- Holds the moving end of a cable drag chain behind a motor cover, and two cable bushes.
- Datum: the cover's rear face (y = 0, backwards positive), middle of its width; z = 0 is the upper end of the housing below.
- Fixing: through the cover into M3 threads at x = ±20, z = 3.5.
- Cables come out at x = ±5, z = 2, through 7.2 mm holes in the 1.5 mm cover. Their push-in bushes fit a 6.5 mm hole and are 3.5 mm long.
- Chain end: 27 mm wide, its flat underside at z = -14, its middle at y = 19.5. M3 screws at x = 19, y = 14.5 and 24.5.
- Allow 10 N from chain, cables and tubes in any direction, at up to 500 mm/s.
- 300 a year.

The chain needs a level shelf and the motor cover offers an upright face, so the part is an angle with one bend. The shelf runs 33 mm back, to the chain's far edge. The upright leg is 25 mm high and takes both the M3 screws and the cable holes.

I use 2 mm steel, 53 mm wide. With 10 N at the end of the shelf the bend sees about 310 N mm on 35 mm³, or 9 MPa, so strength isn't in doubt.

The cable holes are 6.5 mm here and larger in the cover behind. The bushes therefore grip only this sheet, and the cover's holes needn't line up exactly. Sheet and cover together are 3.5 mm, the length of a bush.

It is laser-cut and bent, then tumbled so that no edge cuts a cable or a hand, and powder coated black.

The part in CadQuery (millimetres):

```python
"""Chain bracket. x and z count as in the brief; the motor cover's rear face, the brief's y = 0, lies at y = 59 here."""

import cadquery as cq

CLEARANCE = {2: 2.4, 3: 3.4, 4: 4.5, 5: 5.5, 6: 6.6, 8: 9}
SHEET_T = 2
BEND_R = 2
LEAD_HOLE = 6.5
RAILS = {  # width, height, waist, pitch, counterbore; block: width, length, steel length, height, gap, holes along and across, thread
    12: (12, 8, 10, 25, 4.5, 27, 34.7, 21.7, 13, 3, 15, 20, 3.5),
    9: (9, 6.5, 7.4, 20, 3.5, 20, 39.9, 29.9, 10, 2, 16, 15, 3)}
BRIDGE_Y = 410
BEAM_SEAT_Y = 23
CARRIAGE_D = 26
X_BLOCK_Y = BEAM_SEAT_Y - RAILS[12][8]
LINK_W = 27
LINK_H = 20
CHAIN_Y = 472.5
CHAIN_END = (40, 556)
CHAIN_FOOT_X = -21
CHAIN_HEAD_Y = 5
HEAD_Y, HEAD_Z = BRIDGE_Y + X_BLOCK_Y - CARRIAGE_D, 320
Z_BODY = (76, 34.5, 240)
HOOD = (62, 59, 67)
TOP_CAP_H = 9
LEAD_GROOVE = (6, 4)
LEAD_GROOVE_X = 5
BRACKET_SCREW_X = 20


def both(size, middle=0):
    return (middle - size, middle + size)


def angle_section(out, up, t):
    """Sheet bent square: the outer corner at the origin, one leg along +x and one along +y."""
    return [(0, 0), (out, 0), (out, t), (t, t), (t, up), (0, up)]


HOOD_SCREW_Z = 3.5
LEAD_EXITS = [(x, LEAD_GROOVE[1] / 2) for x in both(LEAD_GROOVE_X)]
CHAIN_SHELF = (CHAIN_END[0], CHAIN_Y - HEAD_Y, CHAIN_END[1] - LINK_H / 2 - HEAD_Z - Z_BODY[2])  # under the chain's moving pivot

x, y, z = CHAIN_SHELF
left, right = -BRACKET_SCREW_X - 7, x + CHAIN_FOOT_X + 7
middle = (left + right) / 2
front = cq.Workplane("XZ", origin=(0, HOOD[1], 0))
shelf = cq.Workplane("XY", origin=(0, 0, z))

bracket = (
    cq.Workplane("YZ", origin=(left, HOOD[1], z - SHEET_T))
    .polyline(angle_section(y + LINK_W / 2 - HOOD[1], TOP_CAP_H - z + SHEET_T, SHEET_T))
    .close()
    .extrude(right - left)
    .edges("|X")
    .edges(cq.selectors.NearestToPointSelector((middle, HOOD[1] + SHEET_T, z)))
    .fillet(BEND_R)
    .edges("|X")
    .edges(cq.selectors.NearestToPointSelector((middle, HOOD[1], z - SHEET_T)))
    .fillet(BEND_R + SHEET_T)
)
bracket = (
    bracket
    .copyWorkplane(front)
    .pushPoints([(sx, HOOD_SCREW_Z) for sx in both(BRACKET_SCREW_X)])
    .hole(CLEARANCE[3], SHEET_T)
    .copyWorkplane(front)
    .pushPoints(LEAD_EXITS)
    .hole(LEAD_HOLE, SHEET_T)
    .copyWorkplane(shelf)
    .pushPoints([(x + CHAIN_FOOT_X, sy) for sy in both(CHAIN_HEAD_Y, y)])
    .hole(CLEARANCE[3], SHEET_T)
)

result = bracket
```
